Each of two landing legs on a camera drone needs a bracket under its arm, so 200 are made a year. Take the leg's pivot as datum, x outward and z up: the arm's flat underside is at z = 8, with M3 button-head screws (heads 5.7 mm) at x = -34 and 1; the pivot pin is 3 mm, and the leg's cheeks stand 13 mm apart inside and 16 outside. The leg swings 47 degrees inward and up, its cheeks stop at both ends against a face at z = 5.5, and its web passes 12.3 mm from the pivot. A spring strut 2 mm thick hangs on a 2 mm pin at (-9.4, -3.4) with about 67 N, and a 5 mm sprung lock button, needing 12 mm of depth, sits at (7.2, -4.2) facing the +y cheek and takes 450 N in a landing.

The button's 450 N, spread over some 5 x 8 mm of its bore, presses with about 11 MPa on average, so 6061-T6 is strong enough. It mills easily from bar and is anodised.

A 2.5 mm plate fills the height between arm and stop face. It is 16 mm wide, so both cheeks land on it, and it tapers toward the inner screw. A pocket 1.5 deep in its top saves weight.

Below it stands a lug 12.8 mm wide, with 0.1 mm to each cheek. A 2.6 mm slot takes the strut. The button's bore is 12 deep and leaves a 0.8 mm floor, with at least 1.3 mm of wall outward and below. The lug's outer corner is rounded by 4 mm and so reaches 12.2 mm from the pivot; left square, it would reach 13.7 and foul the web.

A 6.2 mm bore through the lug lets the outer screw in from below before the pivot pin closes the way. It leaves only 0.6 mm to the button's bore at the closest point, on the inner side.

The part in build123d (millimetres):

```python
"""Leg bracket."""

from functools import cache
from build123d import *

PRESS = 0.02  # a reamed hole under its pin
M3_CLEAR = 3.4
LEG_DROP = 8
LEG_W = 16
BRACKET_X, BRACKET_T, EAR_W, BRACKET_SCREWS = (-40, 11.5), 2.5, 12.8, (-34, 1)
LEG_PIN_D, STRUT_PIN_D = 3, 2
STRUT_TOP = (-9.4, -3.4)
BUTTON_AT = (7.2, -4.2)
BUTTON_BORE = (5, 12)


def block(x, y, z):
    """A box between two values of x, of y and of z."""
    return Solid.make_box(x[1] - x[0], y[1] - y[0], z[1] - z[0], Plane((x[0], y[0], z[0])))


def across(width):
    return -width / 2, width / 2


def rod(at, way, d, length):
    return Solid.make_cylinder(d / 2, length, Plane(at, z_dir=way))


def bracket_plan():
    with BuildSketch() as plan:
        Polygon((BRACKET_X[1], -LEG_W / 2), (BRACKET_X[1], LEG_W / 2), (BRACKET_X[0] + 12, LEG_W / 2), (BRACKET_X[0], 3), (BRACKET_X[0], -3), (BRACKET_X[0] + 12, -LEG_W / 2), align=None)
        fillet(plan.vertices().group_by(Axis.X)[0], 3)
    return plan.sketch.face()


STRUT_SLOT, BRACKET_BORE, BRACKET_POCKET = 2.6, 6.2, (-16, 26, 11, 1.5)  # the pocket's middle, length, width and depth
EAR_X, EAR_Z, SLOT_TOP = (-12, -6.5, 3, 11), (-6, -3.5, -8.2), 1.6  # its ends, and the notch between them; its inner foot, the notch's floor and its outer foot
EAR_ROUNDS = (2, 4)  # its inner end, and its outer end round the button's bore, where the leg's web passes


@cache
def make_leg_bracket():
    under, (x, z) = LEG_DROP - BRACKET_T, STRUT_TOP
    with BuildPart() as bracket:
        extrude(Plane.XY.offset(under) * bracket_plan(), amount=BRACKET_T, dir=(0, 0, 1))
        with BuildSketch(Plane.XZ) as ear:
            Polygon((EAR_X[3], under), (EAR_X[0], under), (EAR_X[0], EAR_Z[0]), (EAR_X[1], EAR_Z[0]), (EAR_X[1], EAR_Z[1]), (EAR_X[2], EAR_Z[1]), (EAR_X[2], EAR_Z[2]), (EAR_X[3], EAR_Z[2]), align=None)
            for end, radius in zip((0, -1), EAR_ROUNDS):
                fillet(ear.vertices().filter_by(lambda v: v.Y < 0).sort_by(Axis.X)[end], radius)
        extrude(amount=EAR_W / 2, both=True)
        with BuildSketch(Plane.XY.offset(LEG_DROP)):
            with Locations((BRACKET_POCKET[0], 0)):
                RectangleRounded(*BRACKET_POCKET[1:3], 4.5)
        extrude(amount=-BRACKET_POCKET[3], mode=Mode.SUBTRACT)
        add(block((-20, BRACKET_SCREWS[1]), across(STRUT_SLOT), (-10, SLOT_TOP)), mode=Mode.SUBTRACT)
        add(rod((BRACKET_SCREWS[1], 0, under), (0, 0, -1), BRACKET_BORE, 15), mode=Mode.SUBTRACT)
        add([rod((u, 0, LEG_DROP), (0, 0, -1), M3_CLEAR, 3) for u in BRACKET_SCREWS], mode=Mode.SUBTRACT)
        add([rod((0, -10, 0), (0, 1, 0), LEG_PIN_D, 20), rod((x, -10, z), (0, 1, 0), STRUT_PIN_D - PRESS, 20)], mode=Mode.SUBTRACT)
        add(rod((BUTTON_AT[0], EAR_W / 2, BUTTON_AT[1]), (0, -1, 0), *BUTTON_BORE), mode=Mode.SUBTRACT)
    return bracket.part


result = make_leg_bracket()
```
